Each wheel of a toy robot runs on its own stub axle, which a child screws into the body. We need 200,000 a year.

Measure from the outer face of the body's spacer. Inward, the axle clamps 12.4 mm of parts with holes of at least 9.5 mm against a nut 5 mm thick, with a right-hand 9 mm thread of 2.5 mm pitch. Outward it carries a wheel with a 9.6 mm bore, 14.3 mm long, then a loose pulley with the same bore, 7 mm long. Both must spin freely, and come off and go back on without tools.

The wheel's middle is 8.3 mm from the inner end of its bore, and its tyre reaches 13 mm to each side of that middle. A spanner with a 15.4 mm jaw tightens the axle, and must still reach it with the wheel on. The worst load is 35 N across the axle at the wheel's middle.

If the joint works loose, 35 N acts 34 mm from the nut. On a 7.4 mm thread root with a core of about 3.8 mm that is 32 MPa: too near yield for polypropylene, about half of it for acetal. Acetal also runs well dry and makes good snaps. The pin is moulded split along its axis.

The shank is 19 mm long, enough for 17.4 mm of parts and nut. A 15 mm square flange takes the spanner. A 6.5 mm neck then sets the wheel outward, which leaves 4.5 mm between flange and tyre; without it the tyre would half cover the flange.

A 14.5 mm collar stops the wheel. The journal is 9.2 mm across and 22 mm long, 0.7 mm more than the two bores. It ends in two prongs whose barbs span 10.6 mm. Pinching each in by 0.5 mm over 13 mm of free length strains it about 1%. A web joins the prongs' roots and runs on between them as a stop.

The model, in CadQuery:

```python
"""Axle pin."""

import math
import cadquery as cq

THREAD, PITCH, THREAD_DEPTH, FLANK = 9, 2.5, 0.8, 0.45
GROOVE_ROOT = 0.7
NUT = 15
NUT_CORNER = 2.5
DRAFT = 0.6
SEAT_DRAFT = 1.6
EDGE = 0.6  # radius of the flange's edges, the corners of the neck's pockets and the web's tip
LEAD_IN = 0.4
TIP_WALL = 2
TIP_CHAMFER = 1.2
JOURNAL = 9.2
BORE = 9.6
BARB = 10.6
BARB_WIDE = 8.2
FLANGE_THICK, PIN_NECK, PIN_NECK_WIDE, COLLAR, COLLAR_THICK = 4, 6.5, 8.5, 14.5, 2.5
SHOULDER = FLANGE_THICK + PIN_NECK + COLLAR_THICK
PIN_WEB, PIN_EYE, PIN_POCKET = 2, 3, 4
PIN_CORE = 4
AXLE_SHANK, AXLE_PLAIN, AXLE_JOURNAL, AXLE_PRONG = 19, 4.7, 22, 19
AXLE_SLOT = 4.4
AXLE_TIP = 6
NOSE = 3
SIDES = (1, -1)  # toward +Y and -Y, the ways that the mould opens


def tan(degrees):
    return math.tan(math.radians(degrees))


def rounded_polygon(points):
    """A sketch through (x, y) or (x, y, corner radius)."""
    corners = [p[:2] for p in points]
    sketch = cq.Sketch().polygon(corners + corners[:1]).reset()
    for x, y, *radius in points:
        if radius:
            nearest = cq.selectors.NearestToPointSelector((x, y, 0))
            sketch = sketch.vertices(nearest).fillet(radius[0]).reset()
    return sketch


def rounded_rectangle(width, height, radius):
    return cq.Sketch().rect(width, height).vertices().fillet(radius).reset()


def turned(points):
    """A section through (r, z), revolved about Z."""
    return cq.Workplane("XZ").placeSketch(rounded_polygon(points)).revolve(360, (0, 0, 0), (0, 1, 0))


def both_sides(half):
    return half + [(-x, *rest) for x, *rest in reversed(half) if x]


def both_ends(half):
    return half + [(r, -z, *rest) for r, z, *rest in reversed(half) if z]


def helical(section):
    """A section (r, z) swept up one turn of a right-hand helix about Z."""
    helix = cq.Wire.makeHelix(PITCH, PITCH, THREAD / 2)
    return cq.Workplane("XZ").polyline(section).close().sweep(helix, isFrenet=True)


def thread_grooves(plain, shank):
    """One turn of groove for each pitch, from plain below the seat out past the tip."""
    r, over = THREAD / 2, 0.2
    mouth = GROOVE_ROOT / 2 + FLANK * (1 + over / THREAD_DEPTH)
    groove = helical(both_ends([(r - THREAD_DEPTH, GROOVE_ROOT / 2), (r + over, mouth)]))
    return [
        groove.translate((0, 0, -plain - PITCH * (k + 1)))
        for k in range(math.ceil((shank - plain) / PITCH + 0.5))
    ]


def shank_tip(shank):
    return [(THREAD / 2, TIP_CHAMFER - shank), (THREAD / 2 - TIP_CHAMFER, 0.15 - shank), (0, -shank)]


def core_pin(d, start, end):
    """A blind hole along Z from start to end, with draft."""
    tip = d / 2 - abs(end - start) * tan(DRAFT)
    return turned([(0, start), (d / 2, start), (tip, end, 0.5), (0, end)])


def spanner_flange():
    """The square that a pin is turned by, with draft to both sides of the XZ plane."""
    return (
        cq.Workplane("XZ")
        .center(0, FLANGE_THICK / 2)
        .rect(NUT, FLANGE_THICK)
        .extrude(NUT / 2, taper=DRAFT)
        .edges("<Y and |Z")
        .fillet(NUT_CORNER)
        .edges("not (|Z or >Y)")
        .fillet(EDGE)
        .mirror("XZ", union=True)
    )


def across(side, y):
    return cq.Workplane(cq.Plane((0, side * y, 0), (-side, 0, 0), (0, side, 0)))


shank = AXLE_SHANK
plain = AXLE_PLAIN
journal = AXLE_JOURNAL
tip = AXLE_TIP
slot = AXLE_SLOT
prong = AXLE_PRONG

barb, collar, lean = SHOULDER + journal, FLANGE_THICK + PIN_NECK, (COLLAR - JOURNAL) / 2 * tan(SEAT_DRAFT)
end, blank = barb + tip, BARB / 2 + 0.1
nose = [
    (0, end + 0.1),
    (JOURNAL / 2 - 1.3, end, 0.5),
    (blank, end - NOSE),
    (blank, barb + (blank - JOURNAL / 2) * tan(SEAT_DRAFT)),
    (JOURNAL / 2, barb),
    (JOURNAL / 2, SHOULDER),
]
waist = [
    (COLLAR / 2, SHOULDER - lean, LEAD_IN),
    (COLLAR / 2, collar + 2 * lean, LEAD_IN),
    (PIN_NECK_WIDE / 2, collar),
    (PIN_NECK_WIDE / 2, FLANGE_THICK / 2),
    (THREAD / 2, FLANGE_THICK / 2),
]

part = turned(nose + waist + shank_tip(shank)).union(spanner_flange())

for side in SIDES:
    pocket = (
        across(side, PIN_WEB / 2)
        .center(0, FLANGE_THICK + PIN_NECK / 2)
        .placeSketch(rounded_rectangle(PIN_POCKET, PIN_NECK - 1.4, EDGE))
        .extrude(PIN_NECK_WIDE / 2, taper=-2)
    )
    gap = (
        across(side, 0)
        .center(0, SHOULDER + 0.6 + journal)
        .placeSketch(rounded_rectangle(slot, 2 * journal, 1.2))
        .extrude(BARB / 2 + 1, taper=-1)
    )
    part = part.cut(pocket).cut(gap)

# each barb is trimmed to an arc of the bore, so that all of it lets go at once
trim = cq.Workplane("XY", origin=(0, 0, barb - 1))
part = part.cut(trim.circle(COLLAR / 2).slot2D(BARB, BORE).extrude(tip + 2))
trim = cq.Workplane("XY", origin=(0, 0, barb - 1))
part = part.cut(
    trim.pushPoints([(0, side * (BARB_WIDE / 2 + 1)) for side in SIDES]).rect(BARB, 2).extrude(tip + 2)
)

eye = (
    cq.Workplane("XZ")
    .center(0, FLANGE_THICK + PIN_NECK / 2)
    .circle(PIN_EYE / 2)
    .extrude(PIN_NECK_WIDE / 2, both=True)
)
part = part.cut(eye)

post = PIN_WEB / 2
web = rounded_polygon(
    both_sides(
        [
            (slot / 2 + 0.5, SHOULDER),
            (slot / 2 + 0.5, end - prong),
            (post, end - prong, 0.4),
            (post, end - 0.4, EDGE),
        ]
    )
)
part = part.union(cq.Workplane("XZ").placeSketch(web).extrude(PIN_WEB / 2, both=True))

part = part.cut(core_pin(PIN_CORE, -shank - 1, FLANGE_THICK - TIP_WALL))
for groove in thread_grooves(plain, shank):
    part = part.cut(groove, clean=False)

result = part
```
